An inductive angle sensor reads a toothed steel rotor. Six of these pieces are bonded into its stator core, about 2 mm high, so 12,000 are needed a year.

- The rotor is 64 mm across and has 132 teeth, parted by slots 0.9 mm wide.
- The core must give three equal signals, a third of a tooth apart, from coils wound on it and fed at 6 kHz.
- It sits in a 92 mm bore, which centres it. A 2 mm pin at 43 mm radius, 190°, sets its angle only.
- Six M2.5 screws pass at the same radius, at 30°, 90° and so on.
- With rotor and stator each slightly off centre, up to 0.03 mm together, they must not touch.
- Nobody adjusts the gap at assembly.

At 6 kHz solid steel would be full of eddy currents, so the core is built from 0.35 mm M270-35A, phosphated to insulate the sheets. A progressive die suits 12,000 a year.

Eighteen poles do the phase shift by themselves: 132 / 18 = 7⅓ teeth from pole to pole, so each stands a third of a tooth on from the last. Two notches, 0.9 mm wide and 0.7 mm deep, give every 3.8 mm pole three teeth at the rotor's pitch.

The ground bore of 64.24 mm leaves a gap of 0.12 mm, or 0.09 mm at the worst eccentricity. Bore and outside are ground after bonding, so no one has to set it. The outside has 0.02 mm of play. The program draws the sheet as punched, with 0.1 mm a side to grind off: a bore of 64.04 mm and an outside of 92.18 mm. Punched at the finished sizes, it would lose that 0.1 mm from them, and gap and play would both grow to 0.22 mm. The notches are punched 0.8 mm deep, so that grinding leaves 0.7 mm.

The pin enters a radial slot, which clocks the core without centring it. The screws need only six holes, but each slot except the pin's has one behind it, seventeen in all, so that the phases stay alike.

CAD program (build123d, mm):

```python
"""Fine stator lamination."""

from math import atan2, cos, degrees, hypot, radians, sin, tan
from build123d import *

PILOT_PLAY = 0.02  # play on the diameter at a ground pilot, taken off the core
GRIND_STOCK = 0.1  # left a side on bore and outside by the die; the sizes below are those after grinding
CLEARANCE = {2.5: 2.9, 3: 3.4, 4: 4.5}  # ISO 273 medium
DOWEL_GRIP = 0.02  # a dowel's hole is so much under size where it is pressed into steel, and over size where it locates
DOWEL_ROOM = 0.2  # play at each end of the dowel's slot
CAVITY_D = 92
LAMINATION = 0.35
POLES, POLE_W, POLE_ROOT = 18, 3.8, 39.5
RESOLVER_D = CAVITY_D - PILOT_PLAY
RESOLVER_PCD = 86
RESOLVER_DOWEL_D = 2
RESOLVER_DOWEL_ANGLE = 190
FINE_D, FINE_GAP, FINE_TEETH, NOTCH_W, NOTCH_DEPTH = 64, 0.12, 132, 0.9, 0.7  # a pole's permeance swings by 25 percent either way
FINE_BORE = FINE_D + 2 * FINE_GAP
COARSE_BORE = 66.6


def polar(r, angle, *z):
    return (r * cos(radians(angle)), r * sin(radians(angle)), *z)


def bolt_circle(pcd, count, start=0):
    return [polar(pcd / 2, start + k * 360 / count) for k in range(count)]


def turned(points, angle):
    """Points (x, y) or (x, y, corner radius), turned about the origin."""
    c, s = polar(1, angle)
    return [(x * c - y * s, x * s + y * c, *rest) for x, y, *rest in points]


def both_flanks(side, count):
    """One side of a slot, given beside the tooth on +x, and then its mirror image beside the next tooth."""
    return side, turned([(x, -y, *rest) for x, y, *rest in reversed(side)], 360 / count)


def outline(points, plane=Plane.XY):
    """A polygon; a third number at a point rounds that corner."""
    clockwise = sum(a[0] * b[1] - a[1] * b[0] for a, b in zip(points, points[1:] + points[:1])) < 0
    with BuildSketch(plane) as sketch:
        Polygon(*[p[:2] for p in (points[::-1] if clockwise else points)], align=None)
        for p in points:
            if len(p) == 3:
                fillet(sketch.vertices().sort_by_distance((*p[:2], 0))[0], p[2])
    return sketch.sketch


def bearing_of(point):
    return degrees(atan2(point[1], point[0]))


RESOLVER_DOWEL = polar(RESOLVER_PCD / 2, RESOLVER_DOWEL_ANGLE)


def resolver_slot():
    """One slot, open to the bore."""
    near, far = both_flanks([(POLE_ROOT, POLE_W / 2), (FINE_BORE / 2 - 1, POLE_W / 2)], POLES)
    return [*near, *far, (POLE_ROOT, POLE_ROOT * tan(radians(180 / POLES)))]


def fine_bore(stock=0):
    """Two notches give each pole of the fine resolver three teeth at the rotor's pitch."""
    with BuildSketch() as bore:
        Circle(FINE_BORE / 2 - stock)
        for side in (-1, 1):
            with PolarLocations(FINE_BORE / 2, POLES, side * 180 / FINE_TEETH):
                Rectangle(2 * NOTCH_DEPTH, NOTCH_W)
    return bore.sketch


def dowel_slot(d, point):
    """Width and end centres of a radial slot: it clocks a core and leaves the centring to its pilot."""
    return d + DOWEL_GRIP, *[polar(hypot(*point) + side * DOWEL_ROOM, bearing_of(point)) for side in (-1, 1)]


def yoke_holes():
    """A hole behind every slot keeps the three phases alike; six take screws, and the eighteenth is the dowel's slot."""
    return bolt_circle(RESOLVER_PCD, POLES, RESOLVER_DOWEL_ANGLE)[1:]


toothed = True

slot, bore, (width, _, end) = outline(resolver_slot()), fine_bore(GRIND_STOCK), dowel_slot(RESOLVER_DOWEL_D, RESOLVER_DOWEL)
with BuildPart() as sheet:
    with BuildSketch():
        Circle(RESOLVER_D / 2 + GRIND_STOCK)
        if toothed:
            add(bore, mode=Mode.SUBTRACT)
        else:
            Circle(COARSE_BORE / 2 - GRIND_STOCK, mode=Mode.SUBTRACT)
        with PolarLocations(0, POLES):
            add(slot, mode=Mode.SUBTRACT)
        with Locations(yoke_holes()):
            Circle(CLEARANCE[2.5] / 2, mode=Mode.SUBTRACT)
        SlotCenterPoint(RESOLVER_DOWEL, end, width, mode=Mode.SUBTRACT)
    extrude(amount=LAMINATION)

result = sheet.part
```
